A safety fence has a hinged gate, framed by two upright stiles 1,130 mm apart and 60 mm deep. This rail closes the frame at top and bottom, welded between the stiles, and carries a 14 kg mesh panel. The panel's lugs are 4 mm thick, lie 25 mm from the gate's middle plane, and have 6.6 mm holes on the rail's centre line, 150 mm from each stile; they are held by M5 × 10 screws from outside. Someone may shove the locked gate with 500 N. It stands indoors among wash water. With two to a gate, the shop makes twelve a year.

The lugs' plane gives the depth: a 50 mm tube centred in the gate puts its face exactly 25 mm from the middle. It also sits 5 mm inside the stiles on each side, which leaves a step for the weld. I make it square, 50 × 50, so it doesn't matter which way up the saw operator lays it.

The wall is 5 mm for the sake of the screws. An M5 through a 4 mm lug has 6 mm left, and a 5 mm wall gives it six threads without a nut that nobody could reach inside the tube.

Strength follows easily. A 500 N shove at mid-length makes 141 N m and about 13 MPa.

S235 hollow section is sawn to 1,130, then drilled in a jig and tapped at two places, 415 mm either side of the middle.

CAD program (OpenSCAD, mm):

```openscad
// Gate rail.

$fn = 96;
eps = 0.01;

fence_cross = 1310;
fence_lug = 150;

post_w = 60;

fence_tube_w = 50;
fence_tube_h = 50;
fence_tube_wall = 5;
fence_tube_r = 8;

gate_gap = 10;

hole_d = 5;

cross_bay = fence_cross - post_w;
gate_bay = cross_bay - 2 * (gate_gap + fence_tube_w);
length = gate_bay;

module oblong(w, h, r) {
    offset(r = r)
        square([w - 2 * r, h - 2 * r], center = true);
}

// A hollow section along z, centred.
module box_section(w, h, wall, r, length) {
    linear_extrude(height = length, center = true)
        difference() {
            oblong(w, h, r);
            oblong(w - 2 * wall, h - 2 * wall, r - wall);
        }
}

difference() {
    box_section(fence_tube_w, fence_tube_h, fence_tube_wall, fence_tube_r, length);

    // Lug holes, through the +x wall only.
    for (side = [-1, 1])
        translate([fence_tube_w / 2 - fence_tube_wall - eps, 0, side * (length / 2 - fence_lug)])
            rotate([0, 90, 0])
                cylinder(d = hole_d, h = fence_tube_wall + 2 * eps);
}
```
